A motor shakes the wet pad of a floor robot from side to side; this part turns its rotation into that stroke. Distances are from the motor's face, along the shaft.
- Motor shaft: 2 mm, knurled, ending at 10 mm; 3,000 rpm.
- Main bearing: 5 × 8 × 2.5 mm, fixed from 2.8 to 5.3 mm, in line with the shaft.
- Second bearing: the same size, from 11.3 to 13.8 mm, rolling in a slot of the pad's plate. Stroke: 1.5 mm each way.
- The plate with its damp pad weighs about 65 g. Balance half of it.
- Room between the bearings: 28 mm across.
- Damp air, splashes.
- 100,000 a year.

Shaking 65 g takes 0.065 × 0.0015 × 314² = 9.6 N at each end of the stroke. Balancing half of it needs 0.5 × 65 × 1.5 = 49 g mm opposite the crank pin.

A half disc of 13.3 mm radius, 5 mm thick, fits the 28 mm room and gives about 0.007 × 5 × 2/3 × 13.3³ = 55 g mm. The hub's far side takes back about 6. A plastic weight of this size would be far too light.

The journal lies in line with the shaft, so the main bearing and not the motor takes most of the side load. The crank pin stands 1.5 mm off it. Both are 4.98 mm across, which leaves a thin film for bonding the bearings' 5 mm bores.

All its steps run parallel to the shaft, so the piece is pressed and sintered in stainless steel, which stands the damp. The blind 2 mm bore for the shaft is drilled afterwards.

The model, in FreeCAD:

```python
"""Eccentric. Journal, balance weight and crank pin."""

import FreeCAD as App
import Part
from FreeCAD import Vector

SMALL_CAN = dict(d=24.4, shaft=2, nose=6.2, holes=8.5, thread=3, pitch=0.5)  # size 370: two M3, 17 apart
MOP_SHAKE = 1.5
BALANCE_R = 13.3
JOURNAL = 5
SHEAVE_W = 2.5
JOURNAL_SEAT = JOURNAL - 0.02  # the bearings' inner rings are bonded on with retaining compound
ECCENTRIC_Z = (2.8, 5.8, 10.8, 11.3)  # from the motor's face: main bearing, balance weight from and to, crank bearing


def rounded(solid, r):
    """Rounds the upright edges."""
    return solid.makeFillet(r, [e for e in solid.Edges if e.BoundBox.ZLength > 1])


def balance_lobe(z0, z1):
    """Opposite the crank pin: 50 g mm, which is half of the plate with a damp cloth."""
    h = z1 - z0
    disc = Part.makeCylinder(BALANCE_R, h, Vector(0, 0, z0))
    half = disc.cut(Part.makeBox(2 * BALANCE_R, 4 * BALANCE_R, h, Vector(0, -2 * BALANCE_R, z0)))
    pane = Part.makeBox(12, 11, h, Vector(-6, -5.5, z0))
    return rounded(half, 1.5).fuse(rounded(pane, 4)).removeSplitter()


top, z0, z1, pin = ECCENTRIC_Z
journal = Part.makeCylinder(JOURNAL_SEAT / 2, z0 - top, Vector(0, 0, top))
crank_pin = Part.makeCylinder(JOURNAL_SEAT / 2, pin + SHEAVE_W - z1, Vector(MOP_SHAKE, 0, z1))
eccentric = balance_lobe(z0, z1).fuse(journal).fuse(crank_pin).removeSplitter()

shaft_r = SMALL_CAN["shaft"] / 2
bore = Part.makeCylinder(shaft_r, z1 - 0.4 - top, Vector(0, 0, top))
bore_tip = Part.makeCone(shaft_r, 0, 0.6, Vector(0, 0, z1 - 0.4))
eccentric = eccentric.cut(bore).cut(bore_tip)

result = eccentric.removeSplitter()
Part.show(result)
```
